This arm takes torque from a drive shaft to a leg lever that also hinges sideways. Datum: the shaft's axis and its end face.

- Shaft end: 17 mm across, with a 12 mm hexagon socket 11 mm deep. An M5 thread starts 13 mm in.
- A lip seal, 26 mm outside, lies flush round the shaft end and must not be touched.
- The arm leaves through a round opening 22 mm across and 7.5 mm deep; above and behind, its rim runs on to 18.5 mm.
- The hinge pin runs fore and aft, 36.5 mm out from the face and 42 mm below the axis. It turns in two bushes, 8.03 mm outside and 4 mm long.
- The lever's tongue is 10 mm thick with its washers, round to 8.5 mm; it swings 45° out and 90° in, where a corner and a flat side of it stop on the arm, 8.5 mm above the pin. From 8.9 mm below the pin the lever is 17 mm wide and 20 mm deep.
- Torque 15.4 N m, reversing, without play; up to 14 N m pries across the pin.
- Outdoors, with knocks.
- 6,000 a year, for left and right sides.

A right-angle bend with reversing load suits a forging. I use 7075-T6, forged flat with 3° of draft, then milled, tumbled and anodised. Front and back match, so one part serves both sides.

The hexagon stub is 12.03 mm across flats, a press fit that leaves no play. Its last 2.5 mm are 11.9 mm and guide it while an M5 × 45 screw draws it home. Counted as a 12 mm round with the 5.5 mm screw hole, the stub sees 47 MPa at 15.4 N m. The screw's head lies in a 9 mm well from outside.

A 17 mm shoulder, 0.5 mm high, bears on the shaft; round it the 20 mm root stands clear of the seal.

The fork is 21 mm deep with a 10.2 mm gap, which gives the tongue 0.2 mm of play and each cheek 5.4 mm for its 4 mm bush. Its floor, 8.55 mm above the pin, stops the tongue both ways. The cheeks' ends are round, 8.6 mm from the pin, so that the lever's wide part swings past them with 0.3 mm to spare.

CAD program (build123d, mm):

```python
"""Crank. Its stub is a press fit in the output's socket, so the torque reverses without play. The tip is a slip fit: it guides the stub until the screw bites and draws it home.
The origin is on the shaft's axis, straight over the hinge pin; x points outward and z up, and the shaft's end face lies at x = -36.5."""

import math
from build123d import *

LEG_X = 105
HINGE_DROP = 42
OUTPUT_BEARING = (17, 26, 5)
NOSE_END = 68.5
OUTPUT_END = NOSE_END  # the shaft's end face; like LEG_X, it is measured from the middle between the left and right sides
HEX = 12
PRESS = 0.03
CRANK_BEND_R, CRANK_CREASE, CRANK_WIDTH, CRANK_DEPTH = 20, 24, 17, 21
CRANK_ROWS = [(0, 20, 20, 2), (22.5, 20.3, 20, 2.4), (45, 20, 20.5, 3.2), (67.5, 18.1, 21.7, 4.3), (90, 17, 22.4, 5)]  # angle, width, depth, fullness
CRANK_FACETS = [(CRANK_DEPTH / 2, -CRANK_CREASE), (8.8, 4), (3, 11.5)]  # y and z of the creases on its front and back
CRANK_SCREW_SEAT, CRANK_SCREW_LENGTH, CRANK_WELL, STUB_LENGTH, STUB_LEAD, STUB_PLAY, STUB_CHAMFER = 91, 45, 9, 10.5, 2.5, 0.1, 0.5
CRANK_SHOULDER, CRANK_RELIEF = OUTPUT_BEARING[0], 0.5  # the shoulder bears on the output's end; round it the root stands clear of the shaft seal
FORK_GAP = 10.2
BUSH = (8, 4)


def sin(degrees):
    return math.sin(math.radians(degrees))


def cos(degrees):
    return math.cos(math.radians(degrees))


def tan(degrees):
    return math.tan(math.radians(degrees))


LOW = (Align.CENTER, Align.CENTER, Align.MIN)
HIGH = (Align.CENTER, Align.CENTER, Align.MAX)


def crank_section(angle, width, depth, fullness):
    """Both halves lean in from the middle, for the forging dies."""
    plane = Plane((-CRANK_BEND_R + CRANK_BEND_R * sin(angle), 0, -CRANK_BEND_R + CRANK_BEND_R * cos(angle)), x_dir=(sin(angle), 0, cos(angle)), z_dir=(cos(angle), 0, -sin(angle)))
    lean, edges = tan(3) * depth / 2, []
    for way in (1, -1):
        turns = [math.degrees(math.atan2(sin(a) ** (fullness / 2), math.copysign(abs(cos(a)) ** (fullness / 2), cos(a)))) for a in (k * 180 / 12 for k in range(1, 12))]
        rise = [sin(t) ** (2 / fullness) for t in turns]
        points = [((width / 2 - lean * r) * math.copysign(abs(cos(t)) ** (2 / fullness), cos(t)), way * depth / 2 * r) for t, r in zip(turns, rise)]
        ends = [Vector(-tan(3), way * k) * 2.5 for k in (1, -1)]
        edges.append(Edge.make_spline([(width / 2, 0), *points, (-width / 2, 0)], ends, parameters=list(range(13)), scale=False))
    return plane * Wire(edges)


def crank_forging(root=OUTPUT_END - LEG_X, foot=HINGE_DROP + CRANK_WIDTH / 2):
    """The root, the bend and the fork's block, before they are machined. Front and back are flattened in three facets."""
    sections = [crank_section(*row) for row in CRANK_ROWS]
    lead = Solid.make_loft([Pos(CRANK_BEND_R + root, 0, 0) * sections[0], sections[0]], ruled=True)
    block = Solid.make_loft([sections[-1], Pos(0, 0, CRANK_BEND_R - foot) * sections[-1]], ruled=True)
    side = [(CRANK_DEPTH / 2, -foot - 1), *CRANK_FACETS]
    facets = Solid.extrude(Face(Wire.make_polygon([(root - 1, way * y, z) for way in (1, -1) for y, z in side[::way]])), (CRANK_WIDTH - root, 0, 0))
    return (lead + Solid.make_loft(sections) + block) & facets


FORK_FLOOR = HINGE_DROP - CRANK_WIDTH / 2 - 0.05


def stub_hexagon(over):
    with BuildSketch() as sketch:
        RegularPolygon((HEX + over) / 2, 6, major_radius=False, rotation=30)
    return sketch.face()


face, radius = OUTPUT_END - LEG_X, CRANK_WIDTH / 2
with BuildPart() as crank:
    add(crank_forging(face + CRANK_RELIEF, HINGE_DROP + radius + 1))
    with Locations(Plane.YZ.offset(face)):
        Cylinder(CRANK_SHOULDER / 2, CRANK_RELIEF, align=LOW)
    with BuildSketch(Plane.XZ):
        with Locations((0, -HINGE_DROP)):
            Rectangle(3 * radius, 2 * radius, align=(Align.CENTER, Align.MAX))
            Circle(radius + 0.1, mode=Mode.SUBTRACT)
    extrude(amount=CRANK_DEPTH, both=True, mode=Mode.SUBTRACT)
    with Locations((0, 0, -FORK_FLOOR)):
        Box(3 * radius, FORK_GAP, 3 * radius, align=HIGH, mode=Mode.SUBTRACT)
    extrude(Plane.YZ.offset(face) * stub_hexagon(PRESS), STUB_LENGTH - STUB_LEAD, dir=(-1, 0, 0))
    extrude(Plane.YZ.offset(face) * stub_hexagon(-STUB_PLAY), STUB_LENGTH, dir=(-1, 0, 0))
    chamfer(crank.faces().sort_by(Axis.X)[0].edges(), STUB_CHAMFER)
    with Locations(Plane.YZ.offset(CRANK_SCREW_SEAT - LEG_X)):
        Cylinder(CRANK_WELL / 2, CRANK_BEND_R + radius, align=LOW, mode=Mode.SUBTRACT)
        Cylinder(2.75, CRANK_SCREW_LENGTH, align=HIGH, mode=Mode.SUBTRACT)
    with Locations(Plane.XZ.shift_origin((0, 0, -HINGE_DROP))):
        Cylinder(BUSH[0] / 2, 2 * CRANK_DEPTH, mode=Mode.SUBTRACT)

result = crank.part
```
